The rod of an electric cylinder leaves the barrel through this part, which centres it, seals it and stops the ram. The barrel's front face is z = 0, with z outward.

The barrel bore is 42 mm. In front lies a mounting plate with a recess 45 mm in diameter and 3 mm deep, which clamps the part against the barrel. The rod is 25 mm. It runs in a bought bush, 28 mm outside and 20 mm long, and a wiper with a 33 mm heel, 5 mm high, whose lip ends at z = 6.

Air from two keyways in the barrel wall must reach a 2.5 mm hole in the barrel at z = -3.5. A ring bumper, 40 x 31 x 4 mm, sits on the inner end, and the ram strikes it at z = -39 with up to 1,500 N. We make 500 a year.

Rod, barrel and plate must line up here, so I turn the bush seat and both outside seats in one chucking, from 6061-T6 bar.

The body is 41.98 mm and 35 mm long, which puts the bumper's face at z = -39. A boss of 30.6 mm, 1.5 mm high, centres the bumper. The collar, 44.98 mm by 3 mm, is trapped between barrel and plate, so the cap needs no screws of its own and passes the stop's force straight to the plate.

The bush is pressed in from the inner end, through a lead-in, up to a 26 mm shoulder at z = -4. The wiper drops into an open 33 mm seat from the front, where it can be changed. A groove 3 mm wide, cut to 38 mm diameter at z = -3.5, joins the keyways to the air hole.

The model, in CadQuery:

```python
"""Front cap."""

import cadquery as cq

SLIP = 0.02  # a spigot is this much under its bore
EDGE = 0.5  # chamfer of edges and lead-ins
BORE_D = 42
VENT_DROP = 3.5
BUMPER_ID = 31
CAP_L, CAP_COLLAR_D, CAP_COLLAR_T = 35, 45, 3
CAP_BOSS_D, CAP_BOSS_H = BUMPER_ID - 0.4, 1.5  # centres the front bumper
ROD_BUSH_D = 28
ROD_BUSH_L = 20
ROD_BUSH_DROP = 4
CAP_SHOULDER_D, CAP_MOUTH_D, CAP_LEAD_IN = 26, 28.7, 1  # the bush is pressed in from the inner end, up to the shoulder
SEAL_D = 33
SEAL_H = 5
AIR_GROOVE_D, AIR_GROOVE_W = 38, 3

cap = (
    cq.Workplane("XY")
    .circle((BORE_D - SLIP) / 2)
    .extrude(-CAP_L)
    .faces("<Z")
    .edges()
    .chamfer(EDGE)
    .faces("<Z")
    .workplane()
    .circle(CAP_BOSS_D / 2)
    .extrude(CAP_BOSS_H)
    .faces(">Z")
    .workplane()
    .circle((CAP_COLLAR_D - SLIP) / 2)
    .extrude(CAP_COLLAR_T)
    .faces(">Z")
    .workplane()
    .cboreHole(CAP_SHOULDER_D, SEAL_D, SEAL_H)
)

bush_end = -ROD_BUSH_DROP - ROD_BUSH_L
bush_seat = (
    cq.Workplane("XZ")
    .polyline(
        [
            (0, -ROD_BUSH_DROP),
            (ROD_BUSH_D / 2, -ROD_BUSH_DROP),
            (ROD_BUSH_D / 2, bush_end),
            (CAP_MOUTH_D / 2, bush_end - CAP_LEAD_IN),
            (CAP_MOUTH_D / 2, bush_end - CAP_LEAD_IN - CAP_L),
            (0, bush_end - CAP_LEAD_IN - CAP_L),
        ]
    )
    .close()
    .revolve(360, (0, 0, 0), (0, 1, 0))
)

# air passes from the barrel's keyways to its vent by this groove
air_groove = (
    cq.Workplane("XY", origin=(0, 0, -VENT_DROP))
    .circle(BORE_D / 2)
    .circle(AIR_GROOVE_D / 2)
    .extrude(AIR_GROOVE_W / 2, both=True)
)

result = cap.cut(bush_seat).cut(air_groove)
```
